The blower of a robot vacuum exhausts through a short plastic channel to vents in the rear wall, and its whine comes out with the air. Put a damper in the channel.

The datum is a plane across the channel, about 19 mm ahead of the vents. There the channel is 35 mm wide and 18.6 mm high, with flat floor and roof. Upstream it narrows by about 0.55 mm for each millimetre of length. About 7 L/s of filtered, warm air flows toward the vents. The damper must not be blown out or rattle, and it must cost little suction. It is put into the channel's open underside before the channel is screwed down. 100,000 a year.

A plug of open-cell foam damps the whine and lets the air through. It is cut from sheet on a steel-rule die, the cheapest way to make a plain block.

The block is 35 × 18.6 mm, the full section at the datum plane, so hardly any air slips round it. It is only 5 mm thick, because the air already moves at 7 L/s / 651 mm² = 11 m/s and every extra millimetre of foam costs suction. What it does cost is to be measured with the chosen pore size.

At its upstream face the channel is only about 32 mm wide, so the straight-sided block is squeezed there by nearly 3 mm. That stops it rattling. Since the channel widens toward the vents, the squeeze alone would not hold it against the air, so it is also glued in. Its corners have a radius of 1 mm.

CAD program (CadQuery, mm):

```python
"""Exhaust foam. z = 0 is the datum plane and z runs upstream; y runs up from the channel's floor, and x = 0 is the middle of its width."""

import cadquery as cq

FLOOR = 3
RECESS_Z = 31
RECESS_TOP = RECESS_Z + FLOOR
HOOD_TOP = 54.3

foam = (
    cq.Workplane("XY")
    .box(35, HOOD_TOP - 1.7 - RECESS_TOP, 5, centered=(True, False, False))
    .edges("|Z")
    .fillet(1)
)

result = foam
```
